The tube is the body of a slim brushless motor. It holds the iron pack, keeps both end shields in line and leads the heat out.

- Front shield: spigot 39.98 mm across, 10.5 long. Rear shield: spigot 40.98 mm, 7.5 long. Both have 45 mm rims, and these stand 103.5 mm apart.
- Each spigot has three M2.5 threads at 120 degrees, 4 mm from its rim, for countersunk screws with 5.6 mm heads. No head may stand out.
- Iron pack: 40.94 mm across and 68 mm long, bonded in from the rear. Its front end must come to rest 14.5 mm behind the front rim.
- The rotor runs with a gap of 0.5 mm, so the two spigots must share one axis.
- Torque: 0.74 N m. Dust, splashes and rough handling.
- Width available: 52 mm. Quantity: 1,000 a year.

Everything here hangs on one axis, because the rotor has only 0.5 mm of air round it. I turn both bores and the outside in one chucking. Aluminium 6061 leads heat well and machines cleanly.

The outside is 45 mm, flush with the shields' rims. The bore is 41 mm from the rear and 40 mm over the first 14.5 mm. The step between them stops the pack where it belongs, so bonding needs no gauge. The wider bore lets the pack in from the rear, with 0.06 mm on the diameter for glue. The walls are 2 and 2.5 mm thick.

The screw holes are 2.7 mm, with countersinks 6 mm wide. A 5.6 mm head then lies 0.2 mm under the surface. They are drilled in a jig, so that they meet the shields' threads.

The outside is anodised black, which resists scuffs and radiates heat better than bare metal. The bores are masked, since a coating would eat into their 0.02 mm fits.

The model, in build123d:

```python
"""Motor tube."""

import math
from build123d import *

LEAD_IN = 0.3
CLEAR = {2: 2.2, 2.5: 2.7, 3: 3.4}
GEARHEAD_L = 55.5
MOTOR_D = 45
FRONT_RIM = 3
TUBE_L = 103.5
TUBE_FRONT_BORE, TUBE_BORE = 40, 41
RADIAL_SCREW = 2.5
RADIAL_FROM_END = 4
RADIAL_ANGLES = (0, 120, 240)
RADIAL_HEAD_D = 5.6
RADIAL_SUNK = 0.2
TUBE_AT = GEARHEAD_L + FRONT_RIM
STACK_AT = 73


def plain(d, length, edge=0):
    return [(d, 0, edge), (d, length, edge)]


MOTOR_TUBE = (plain(MOTOR_D, TUBE_L, 0.2),
              [(TUBE_FRONT_BORE, 0, LEAD_IN), (TUBE_FRONT_BORE, STACK_AT - TUBE_AT), (TUBE_BORE, STACK_AT - TUBE_AT), (TUBE_BORE, TUBE_L, LEAD_IN)])


def chamfered(outside, inside):
    """Both sides of a turned outline as plain (diameter, z) corners, with the chamfers worked in."""
    loop = [*outside, *reversed(inside)]
    spread = []
    for k, (d, z, *edge) in enumerate(loop):
        if not (edge and edge[0]):
            spread.append([(d, z)])
            continue
        ways = [Vector((other[0] - d) / 2, other[1] - z).normalized() * edge[0] for other in (loop[k - 1], loop[(k + 1) % len(loop)])]
        spread.append([(d + 2 * way.X, z + way.Y) for way in ways])
    return sum(spread[:len(outside)], []), sum(spread[len(outside):], [])[::-1]


def turned(outside, inside):
    """The half section of a turned piece, to revolve about z."""
    outside, inside = chamfered(outside, inside)
    with BuildSketch(Plane.XZ) as half:
        Polygon(*[(d / 2, z) for d, z in outside + inside[::-1]], align=None)
    return half.sketch


def polar(r, degrees):
    return (r * math.cos(math.radians(degrees)), r * math.sin(math.radians(degrees)))


def radial(r, degrees, z):
    """A place on a round face, with its z toward the axis."""
    return Location(Plane((*polar(r, degrees), z), x_dir=(0, 0, 1), z_dir=(*polar(-1, degrees), 0)))


with BuildPart() as tube:
    revolve(turned(*MOTOR_TUBE), Axis.Z)
    with Locations(*[radial(MOTOR_D / 2, a, z) * Rot(180, 0, 0) for a in RADIAL_ANGLES for z in (RADIAL_FROM_END, TUBE_L - RADIAL_FROM_END)]):
        CounterSinkHole(CLEAR[RADIAL_SCREW] / 2, RADIAL_HEAD_D / 2 + RADIAL_SUNK, depth=4, counter_sink_angle=90)

result = tube.part
```
